Between each two flat coolant tubes of a truck radiator, a gap 7 mm wide and 40 mm deep has to give the tubes' heat to the air. The core's end faces are 855 mm apart, and the gap runs on 3.9 mm beyond each before it meets the header. Air arrives at 8 m/s, often dusty, and is blown back through with a lance for cleaning; each gap must shed about 1.6 kW with 70 K between the coolant and air inlets. The part must also back the tube faces against 2 bar. A year's output takes 1.62 million.

The job needs much surface, a mixed air stream and no slits that hold dust. One ribbon of 3003-H14 foil, 0.1 thick, is folded into 257 waves. Crests 0.7 wide lie on both tube faces and are brazed there. The ribbon has 3.94 x 0.043 x 2 = 0.34 m² of surface.

Straight walls would let a warm layer build up along the whole depth. These sway 2 mm to and fro in eight legs of 5 mm, so the air keeps turning. The gain in heat has to be measured, and it costs air pressure.

Each 3.35 mm wave holds the tubes with two walls: 0.2 x 3.35/(2 x 0.1) = 3.4 MPa. At 862 mm long the fin stops 0.4 short of each header and backs the tubes almost to their joints.

The ribbon is cut 43 wide, the unrolled depth of the herringbone, so the walls hardly need to stretch. The flat crests do: they sway in their own plane, which shears them by atan(2/5) = 22° and, if the walls give nothing, draws the foil aslant by √(1 + sin 22°) - 1 = 17%. H14 foil bears only a few per cent, so the crests may tear. Folding a trial length must settle this before the dies are ordered; soft foil (O temper) is the first remedy, and costs no strength in use, as the furnace softens the fin anyway. It is corrugated between a punch and die with matching teeth.

The model, in build123d:

```python
"""Fin. A serpentine of foil along x, whose crests touch the tubes on both sides."""

import math
from build123d import *

CORE_H = 855
TUBE_PITCH = 9
CORE_D = 40
TUBE_T = 2
FIN_FOIL, FIN_END = 0.1, 0.4  # the fins run into each header's hollow, this near to its beads, and back the tubes' faces
FIN_WAVES = 257  # one unbroken serpentine fills each column
FIN_CREST = 0.7  # the land that is brazed to a tube; the folds' small radii are left out
FIN_LEGS, FIN_SWAY = 8, 2  # herringbone in place of louvres: the walls sway to and fro along x through the core's depth and stir the air
HEADER_T = 2.5
DECK_H = 7.6
FUNNEL_H = 1.2
FIN_L, FIN_H = CORE_H + 2 * (DECK_H - HEADER_T - FUNNEL_H - FIN_END), TUBE_PITCH - TUBE_T
FIN_PITCH = (FIN_L - FIN_SWAY) / (2 * FIN_WAVES)


def zigzag(side, sway=0):
    """The corners of a fin's upper (side = 1) or lower face (-1), moved along x by sway."""
    mitre = FIN_FOIL / 2 * math.tan(math.atan2(FIN_H - FIN_FOIL, FIN_PITCH - FIN_CREST) / 2)
    corners = []
    for k in range(2 * FIN_WAVES + 1):
        way = 1 if k % 2 else -1
        half, z = FIN_CREST / 2 + side * way * mitre, (way * (FIN_H - FIN_FOIL) + side * FIN_FOIL) / 2
        corners += [(k * FIN_PITCH + sway + u, z) for u in (-half, half)]
    return [(0, z), *corners[1:-1], (FIN_L, z)]


def herringbone(even, odd):
    """A body through the core's depth whose section goes to and fro between two outlines."""
    with BuildPart() as body:
        for k in range(FIN_LEGS + 1):
            with BuildSketch(Plane.XZ.offset(CORE_D * (k / FIN_LEGS - 0.5))):
                Polygon(*(odd if k % 2 else even), align=None)
        loft(ruled=True)
    return body.part


result = herringbone(*(zigzag(-1, sway) + zigzag(1, sway)[::-1] for sway in (0, FIN_SWAY)))
```
